- Job: carry the elbow servo of a small desktop robot arm on the outside of a side plate that is too thin to thread.
- Datum: the servo's shaft axis; x along the case, positive toward its short end.
- Servo: case 40.4 x 20 mm, middle at x = -10.1. Ear holes 4.4 mm at x = -34.85 and 14.65, y = ±5. The ears must stand 5 mm off the side plate.
- The servo finds its place from its shaft, so it must be free to shift 0.7 mm any way before it is tightened.
- Side plate: 2 mm aluminium, with 3.4 mm holes at x = -28.1 and 7.9, y = ±14.5, and at the ear holes' places. The case passes through its window, 42 x 21.6 mm with the middle at x = -10.1.
- Room: at the shaft's end, stay within 21.5 mm of the axis, where the plate ends.
- Load: 1.2 N m of servo torque and 67 N across the shaft.
- Indoors; 2,000 a year.

The servo needs threads beside a 2 mm plate, and it needs a 5 mm stand-off. One 5 mm piece does both, and gives an M3 screw up to ten turns where the plate would give four.

I cut it by laser from 6061-T6, which holds small threads well, and tap eight M3 holes in a jig: four for the ears, four for the plate. A closed frame keeps all eight in one piece, so the servo's pattern can't spread. The torque puts 1200 / (4 x 25.2) = 12 N across each ear screw. The 67 N adds 67 / 4 = 17 N and, because the shaft is 10.1 mm from the screws' middle, up to 67 x 10.1 / (4 x 25.2) = 7 N more. That makes 36 N at most, still little for an M3 screw in 5 mm of aluminium.

The window is 42 x 21.6 mm. It leaves 0.8 mm round the case, so the ear holes' 0.7 mm limits the float. The outline runs 4 mm outside every hole centre, which leaves 2.5 mm of wall outside the threads and 2.2 mm toward the window. It comes to 20.5 mm from the shaft at that end, inside the 21.5 allowed.

The part in OpenSCAD (millimetres):

```openscad
// Servo frame.

$fn = 96;

// Two places for each x, at y to either side.
function corners(x, y) = [for (u = x, v = [-y, y]) [u, v]];

SERVO_L = 40.4;
SERVO_W = 20;
SERVO_AXIS = 10.1;
EAR_PITCH = 49.5;
EAR_ACROSS = 10;
SERVO_MID = SERVO_AXIS - SERVO_L / 2;
SERVO_HOLES = corners([SERVO_MID - EAR_PITCH / 2, SERVO_MID + EAR_PITCH / 2], EAR_ACROSS / 2);
FAR_PLAY = 1.6;
NUT_T = 5;      // the frame's thickness
NUT_BAR_W = 8;  // its width round a hole
FAR_FRAME_SCREWS = corners([SERVO_MID - 18, SERVO_MID + 18], 14.5);

module rounded_rectangle(length, width, r) {
    offset(r = r)
        square([length - 2 * r, width - 2 * r], center = true);
}

module servo_frame_blank() {
    difference() {
        hull()
            for (hole = concat(SERVO_HOLES, FAR_FRAME_SCREWS))
                translate(hole)
                    circle(d = NUT_BAR_W);
        translate([SERVO_MID, 0])
            rounded_rectangle(SERVO_L + FAR_PLAY, SERVO_W + FAR_PLAY, 1);
    }
}

module frame() {
    linear_extrude(NUT_T)
        difference() {
            servo_frame_blank();
            for (hole = concat(SERVO_HOLES, FAR_FRAME_SCREWS))
                translate(hole)
                    circle(d = 3);  // M3
        }
}

frame();
```
